Fifty of these are needed a year, to carry the electronics on top of a quadcopter's hub. From the centre of its underside, four vertical M3 screw ends rise 34 mm out on the diagonals, up to 7 mm high; each takes a square nut 5.5 mm wide, tightened from below. They are the ends of the shoulder screws that hold the quadcopter's arms, and their 4 mm shoulders stop level with the underside. The hub alone must place these screws, whose spacing can differ from this piece's by 0.26 mm.

A power board is fixed by M3 screws on a 30.5 mm square. Sockets hang under it in pairs at (±26.4, ±3.3), each 10.2 x 5.2 mm, and two-way signal plugs, 6 x 4.5 mm, come up at (±30.4, ±12). A receiver, 36 x 8 x 16 mm, stands on edge at the front, towards -y. The cover is an octagon inside, 82.8 mm across its front, rear and side flats and 94.4 mm across its corner faces, with 8 mm wide bosses coming down at (±36, 0) for M3 screws from below.

The screw spacing rules out fixed threads: two parts would then fight over the same screws. Each hole is 3.6 mm, leaving 0.3 mm round the M3 end, and each nut floats 0.3 mm each way in a 6.1 mm square pocket, which still stops it turning.

It is printed flat in PETG, 2.4 mm thick, with everything standing upward so that no support is needed. The edge is 82.4 mm across flats, 0.2 mm a side inside the cover. A 3 mm lip locates the cover and stops short of its bosses.

Four spacers lift the power board by 2 mm, and their screws are countersunk from below so that the underside lies flat on the hub. One opening of 11.4 x 13 mm on each side takes a pair of hanging sockets, and four smaller ones pass the signal plugs. The receiver is taped to an upright tab, 36 mm wide and 16 mm high.

The part in build123d (millimetres):

```python
"""Deck. The floor of the canopy (the cover), which carries the power board and the receiver."""

import math
from build123d import *

LEAD_IN = 0.5
DECK_SCREW_R = 34
FLATS, CORNER = 86, 17
EDGE_R = 2
FIT = 0.2  # play between printed pieces, a side
M3_CLEAR = 3.4
M3_COARSE = 3.6
CSK_D = 6.8  # ISO 10642 M3
M3_AF = 5.5
INSERT_BOSS_D = 8
CANOPY_WALL = 1.6
CANOPY_SCREW_X = 36
DECK_T = 2.4
LIP_H, LIP_T = 3, 1.6
SPACER_D = 8
SPACER_H = 2
NUT_FLOAT, POCKET_H, POCKET_WALL = 0.3, 2, 1.6  # a shoulder screw's nut shifts so far each way in its pocket, but cannot turn
POCKET_W = M3_AF + 2 * NUT_FLOAT
PLUG_PLAY = 0.6  # round a plug in its opening
XT30_X = 26.4
XT30_Y = 3.3
XT30_W = 10.2
XT30_T = 5.2
PH_PITCH = 2
PH_W = 4.5
SIGNAL_WAYS = 2
SIGNAL_Y = 12
RISER_X = 30.4
FC_HOLES = 30.5
RX_L = 36
RX_H = 16
RX_BACK = -(FLATS / 2 - CANOPY_WALL - FIT - LIP_T)  # the face of the deck's tab that it is taped to
UP = (Align.CENTER, Align.CENTER, Align.MIN)


def four(x, y):
    return [(x, -y), (x, y), (-x, y), (-x, -y)]


def outline(inset=0.0):
    """The body's octagon, drawn in by inset."""
    half, face = FLATS / 2 - inset, FLATS / 2 - CORNER - inset * math.tan(math.pi / 8)
    with BuildSketch(mode=Mode.PRIVATE) as shape:
        Polygon((half, -face), (half, face), (face, half), (-face, half), (-half, face), (-half, -face), (-face, -half), (face, -half), align=None)
        fillet(shape.vertices(), max(EDGE_R - inset, 1))
    return shape.sketch


edge = CANOPY_WALL + FIT
with BuildPart() as deck:
    with BuildSketch():
        add(outline(edge))
    extrude(amount=DECK_T + LIP_H)
    chamfer(deck.edges().group_by(Axis.Z)[-1], LEAD_IN)
    with BuildSketch(Plane.XY.offset(DECK_T)):
        add(outline(edge + LIP_T))
        Rectangle(FLATS, INSERT_BOSS_D + 2 * FIT + 1)  # the lip stops short of the canopy's bosses
    extrude(amount=LIP_H, mode=Mode.SUBTRACT)
    with Locations((0, RX_BACK, 0)):  # tab for the receiver
        Box(RX_L, LIP_T, DECK_T + RX_H, align=(Align.CENTER, Align.MAX, Align.MIN))
    with GridLocations(FC_HOLES, FC_HOLES, 2, 2):  # spacers under the power board
        Cylinder(SPACER_D / 2, DECK_T + SPACER_H, align=UP)
        with Locations(Rot(180, 0, 0)):
            CounterSinkHole(M3_CLEAR / 2, CSK_D / 2, DECK_T + SPACER_H, 90)
    with BuildSketch(Plane.XY.offset(DECK_T)), PolarLocations(DECK_SCREW_R, 4, 45, rotate=False):  # pockets in which the nuts float, so that the hub alone places the arms' shoulder screws
        RectangleRounded(POCKET_W + 2 * POCKET_WALL, POCKET_W + 2 * POCKET_WALL, POCKET_WALL)
        Rectangle(POCKET_W, POCKET_W, mode=Mode.SUBTRACT)
    pockets = extrude(amount=POCKET_H)
    chamfer([edge for rim in pockets.faces().group_by(Axis.Z)[-1] for edge in rim.inner_wires()[0].edges()], LEAD_IN)
    with PolarLocations(DECK_SCREW_R, 4, 45), Locations(Rot(180, 0, 0)):  # the countersink clears the shoulder's end
        CounterSinkHole(M3_COARSE / 2, M3_COARSE / 2 + LEAD_IN, DECK_T, 90)
    with BuildSketch():
        with GridLocations(2 * CANOPY_SCREW_X, 0, 2, 1):
            Circle(M3_CLEAR / 2)
        with GridLocations(2 * XT30_X, 0, 2, 1):  # the power sockets hang through here
            RectangleRounded(XT30_W + 2 * PLUG_PLAY, 2 * XT30_Y + XT30_T + 2 * PLUG_PLAY, PLUG_PLAY)
        with Locations(*four(RISER_X, SIGNAL_Y)):  # the signal plugs pass here
            RectangleRounded(PH_W + 2 * PLUG_PLAY, (SIGNAL_WAYS + 1) * PH_PITCH + 2 * PLUG_PLAY, PLUG_PLAY)
    extrude(amount=DECK_T, mode=Mode.SUBTRACT)

result = deck.part
```
